Gears running in grease lie behind a round opening in the side of a robot's wrist, and this part closes it against dust and splashes while letting a fitter reach them. From the opening's centre and the wrist's flat face, which is 105 mm across, there is a 66 mm bore 3 mm deep, six M3 threads 8 mm deep on an 84 mm circle (the first at 42°), and a gear's screw head 4.3 mm below the face. The thread at 162° opens into the gear room after 4.5 mm, and a gear turns there 7 mm below the face. The thread at 222° cuts into the side of that room from the same depth, clear of the gear. An 8 mm bearing pin ends just under the face 39 mm from the centre and has to be covered. The wrist swings close to waste, so screw heads may not stand out; 1,000 a year.

The cover carries no load. It has to centre itself, seal on a flat face and hide its screws. It is sand cast in A356, so only the joint side and the screw holes need machining, and it is painted.

A spigot of 65.96 mm, 2 mm high, centres it in the 66 mm bore and stays 2.3 mm clear of the gear's screw. The flange is about 100 mm across, so it fits within the 105 mm face and covers the pin at 39 mm. Flange sealant on the joint, and on the two screws that enter the gear room, at 162° and 222°, keeps splashes out and grease in.

The rim stands 6 mm high. Its six 3.4 mm holes are counterbored 3.5 mm deep, so the 3 mm screw heads lie 0.5 mm under the surface and 2.5 mm of metal is clamped. The screws must be M3 x 8: they reach 5.5 mm into the wrist and end 1.5 mm short of the gear, which a 10 mm screw would hit. Inside the rim the outer face is dished to leave 4 mm of metal, with a low round boss in the middle. The outer edge is bevelled, so it catches less on waste.

The model, in FreeCAD:

```python
"""Wrist cover."""

import math
import FreeCAD as App
import Part
from FreeCAD import Vector

EDGE = 0.4
CLEAR = {3: 3.4, 4: 4.5, 5: 5.5, 6: 6.6, 8: 9, 10: 11}
SPOT = {3: 6, 4: 8, 5: 9.5, 6: 11, 8: 15, 10: 18}
SLIP = 0.04


def polar(radius, angle):
    return radius * math.cos(math.radians(angle)), radius * math.sin(math.radians(angle))


def ring(bolts, turn=0):
    circle, count, size = bolts
    return [polar(circle / 2, turn + (k + 0.5) * 360 / count) for k in range(count)]


def spun(points):
    """A solid about z from a half section of (diameter, z)."""
    section = [Vector(d / 2, 0, z) for d, z in points]
    face = Part.Face(Part.makePolygon(section + section[:1]))
    return face.revolve(Vector(0, 0, 0), Vector(0, 0, 1), 360)


def rod(d, z0, z1, at=(0, 0)):
    return Part.makeCylinder(d / 2, z1 - z0, Vector(*at, z0))


NEAR_PILOT = 66
NEAR_COVER_BOLTS = (84, 6, 3)  # circle, count, size
COVER_TURN = 12
WRIST_COVER_H, WRIST_COVER_SEAT = 6, 2.5


def wrist_cover_body():
    top = WRIST_COVER_H
    spigot = NEAR_PILOT - SLIP
    return spun([
        (0, -2), (spigot - 2 * EDGE, -2), (spigot, -2 + EDGE), (spigot, 0),
        (100.5, 0), (100, top - 2), (96, top), (70, top), (60, top - 4),
        (25, top - 4), (20, top - 1), (0, top - 1),
    ])


cuts = []
for point in ring(NEAR_COVER_BOLTS, turn=COVER_TURN):
    cuts.append(rod(CLEAR[3], -1, WRIST_COVER_H + 1, point))
    cuts.append(rod(SPOT[3], WRIST_COVER_SEAT, WRIST_COVER_H + 1, point))

result = wrist_cover_body().cut(cuts)
Part.show(result)
```
